Four of these hang a tank cradle below the battery deck of a drone (600 a year). Both are flat, level sheets 2.5 mm thick, with 223.5 mm between the deck's underside and the cradle's top. Measured from the aircraft's axis, the holes in the deck are at (±94, ±94) mm and those in the cradle at (±116, ±116) mm, all 5.5 mm across. The ends must sit flat on the sheets.

The cradle holds 5 litres of water and 5 kg of weights. A hard landing multiplies that, and the weight of tank and cradle, by ten; allow 300 N of pull on each corner. Water will splash on it. The cradle has to come off for cleaning.

The holes are offset by 22 × √2 = 31 mm along the diagonal. A straight rod would meet both sheets at an angle, so this one has two opposite 10° bends, which leave its ends upright and square to the sheets.

The offset makes the pull bend the rod. If one end took all of it, that would be 300 × 31 = 9.3 N m. A 10 mm bar with an M5 thread in its end has 92 mm³ there, so about 100 MPa. An 8 mm bar would reach some 220 MPa, too near the limit of 6061.

The bends have a 40 mm radius, gentle for this bar. About 20 mm stays straight at each end, enough for the M5 thread, 9 mm deep, and its drilled hole. One screw at each end lets the cradle come off.

The part in build123d (millimetres):

```python
"""Hanger rod. The origin is the middle of its lower end, on the cradle's top face; z points up, and -x along the diagonal toward the aircraft's axis."""

import math
from build123d import *

UP = (0, 0, 1)
DOWN = (0, 0, -1)
BELOW = (Align.CENTER, Align.CENTER, Align.MAX)
PITCH = {3: 0.5, 4: 0.7, 5: 0.8, 6: 1}  # ISO 261 coarse
TAP_DEPTH = 9
SHEET_T = 2.5
DECK_Z = 327
CRADLE_Z = 101
ROD_D, ROD_TOP, ROD_FOOT, ROD_LEAN, ROD_BEND_R = 10, 94, 116, 10, 40
ROD_H = DECK_Z - SHEET_T - CRADLE_Z
ROD_SLANT = ((ROD_FOOT - ROD_TOP) * math.sqrt(2) - 2 * ROD_BEND_R * (1 - math.cos(math.radians(ROD_LEAN)))) / math.sin(math.radians(ROD_LEAN))
ROD_END = (ROD_H - ROD_SLANT * math.cos(math.radians(ROD_LEAN))) / 2 - ROD_BEND_R * math.sin(math.radians(ROD_LEAN))


def facing(at, out):
    """A place on a face, with z pointing out of it."""
    return Plane(at, z_dir=out).location


def drill(at, out, d, depth):
    with Locations(facing(at, out)):
        Cylinder(d / 2, depth, align=BELOW, mode=Mode.SUBTRACT)


def tap(at, out, size, depth=TAP_DEPTH):
    """A blind thread, drilled three pitches deeper."""
    drill(at, out, size, depth)
    drill(at, out, size - PITCH[size], depth + 3 * PITCH[size])


ROD_SHIFT = (ROD_FOOT - ROD_TOP) * math.sqrt(2)

knee = ROD_END + ROD_BEND_R * math.tan(math.radians(ROD_LEAN / 2))
with BuildPart() as rod:
    with BuildLine(Plane.XZ):
        FilletPolyline((0, 0), (0, knee), (-ROD_SHIFT, ROD_H - knee), (-ROD_SHIFT, ROD_H), radius=ROD_BEND_R)
    with BuildSketch():
        Circle(ROD_D / 2)
    sweep()
    tap((0, 0, 0), DOWN, 5)
    tap((-ROD_SHIFT, 0, ROD_H), UP, 5)

result = rod.part
```
